- Turns a wheel axle of a robotic mower. The same gear should serve both wheels on a side.
- At one wheel it meshes with a steel pinion: 18 teeth, module 1.5, 20°, centres 34.5 mm apart.
- At the other it meshes with an acetal idler: 35 teeth, centres 47.25 mm apart. The idler's teeth are 8 mm wide.
- Axle collar: 12.5 mm across, with two flats 10.5 apart and 9.4 long. A step and a bearing close the ends of the flats.
- The case leaves a radius of 23.4 mm round the axle.
- Torque: 2 N m in normal work, 4.7 N m when the wheel jams. Both directions.
- Greased and closed in; 16,000 a year.

Both centre distances give the same answer. 2 × 34.5/1.5 − 18 is 28 teeth, and 2 × 47.25/1.5 − 35 is 28 as well. The tip radius is 22.5 mm, which clears the case by 0.9.

A jammed wheel puts 4.7/0.021 = 224 N on one tooth. On a width of 8 mm that is about 53 MPa at the root, so I round the roots with R 0.57. The flats are worse loaded: the torque presses on their edges with about 80 MPa. That decides for glass-filled polyamide over plain acetal.

Moulding needs even walls, so the gear is a rim 3 mm thick under the teeth, a 3 mm web in the middle and a hub of 17.5 mm. The hub is 8.6 mm long. Its chamfers take 0.4 mm off each end of the bore's flats, and the axle's step enters the one that faces it, so the gear has 9.4 − 8.2 = 1.2 mm of end play between step and bearing. The bore has 0.1 mm of play and is chamfered at both ends, so the gear goes on either way round. Each tooth is 0.15 mm thin for backlash.

The model, in CadQuery:

```python
"""Wheel gear."""

import math
import cadquery as cq

RIB_DRAFT = 0.75
MODULE, PRESSURE_ANGLE, BACKLASH = 1.5, 20, 0.15
TOOTH_FILLET = 0.38 * MODULE  # at the roots of the moulded gears' teeth, as in ISO 53 profile A
GEAR_TEETH = 28
GEAR_W = 8
GEAR_HUB_L = 8.6
GEAR_WEB = 3
GEAR_RIM = 3
AXLE_COLLAR_D = 12.5
AXLE_COLLAR_AF = 10.5


def tan(degrees):
    return math.tan(math.radians(degrees))


def polar(r, degrees):
    return cq.Vector(r * math.cos(math.radians(degrees)), r * math.sin(math.radians(degrees)), 0)


def post(d, root, tip, draft=RIB_DRAFT):
    """A boss or a cored hole: d across at its tip, and wider toward its root."""
    wide = d / 2 + abs(tip - root) * tan(draft)
    low, high = (wide, d / 2) if root < tip else (d / 2, wide)
    return cq.Workplane(obj=cq.Solid.makeCone(low, high, abs(tip - root), cq.Vector(0, 0, min(root, tip))))


def lead_in(d, z, way, size=0.5):
    """The chamfer at the mouth at z of a bore that runs on up (1) or down (-1)."""
    return post(d, z, z + way * size, 45)


def flatted(d, af, length):
    return (
        cq.Workplane("XY")
        .circle(d / 2)
        .extrude(length)
        .intersect(cq.Workplane("XY").rect(af, 2 * d).extrude(length))
    )


def gear_outline(teeth, backlash=BACKLASH, fillet_r=0):
    """Involute teeth, the first one on +x, with their roots rounded by fillet_r."""
    pitch = MODULE * teeth / 2
    base, root, tip = pitch * math.cos(math.radians(PRESSURE_ANGLE)), pitch - 1.25 * MODULE, pitch + MODULE
    involute = lambda r: math.degrees(math.tan(a := math.acos(min(base / r, 1))) - a)
    half = lambda r: 90 / teeth - math.degrees(backlash / (2 * pitch)) + involute(pitch) - involute(r)
    foot = root + fillet_r
    start = max(base, foot)
    toe = half(start) + math.degrees(fillet_r / foot)
    radii = [start + (tip - start) * f for f in (0, 0.1, 0.35, 0.65, 1)]
    edges = []
    for k in range(teeth):
        at = 360 * k / teeth
        for s in (-1, 1):
            edges.append(cq.Edge.makeSpline([polar(r, at + s * half(r)) for r in radii]))
            if start > foot:
                edges.append(cq.Edge.makeLine(polar(foot, at + s * half(start)), polar(start, at + s * half(start))))
            if fillet_r:
                edges.append(cq.Edge.makeTangentArc(polar(root, at + s * toe), polar(1, at + s * (toe - 90)), polar(foot, at + s * half(start))))
        edges.append(cq.Edge.makeThreePointArc(*[polar(tip, at + s * half(tip)) for s in (-1, 0, 1)]))
        edges.append(cq.Edge.makeThreePointArc(*[polar(root, at + a) for a in (toe, 180 / teeth, 360 / teeth - toe)]))
    return cq.Wire.assembleEdges(edges)


def webbed_gear(teeth, hub_d):
    """The upper half of a moulded gear, from its middle plane: rim, web and hub."""
    rim_r = MODULE * (teeth / 2 - 1.25) - GEAR_RIM
    return (
        cq.Workplane("XY")
        .add(gear_outline(teeth, fillet_r=TOOTH_FILLET))
        .toPending()
        .extrude(GEAR_W / 2)
        .cut(post(2 * rim_r, GEAR_W / 2, GEAR_WEB / 2, 2))
        .union(post(hub_d, GEAR_WEB / 2, GEAR_HUB_L / 2, 2))
    )


half_gear = (
    webbed_gear(GEAR_TEETH, AXLE_COLLAR_D + 5)
    .cut(flatted(AXLE_COLLAR_D + 0.1, AXLE_COLLAR_AF + 0.1, GEAR_HUB_L / 2))
    .cut(lead_in(AXLE_COLLAR_D + 0.1, GEAR_HUB_L / 2, -1, 0.4))
)

result = half_gear.union(half_gear.mirror("XY"))
```
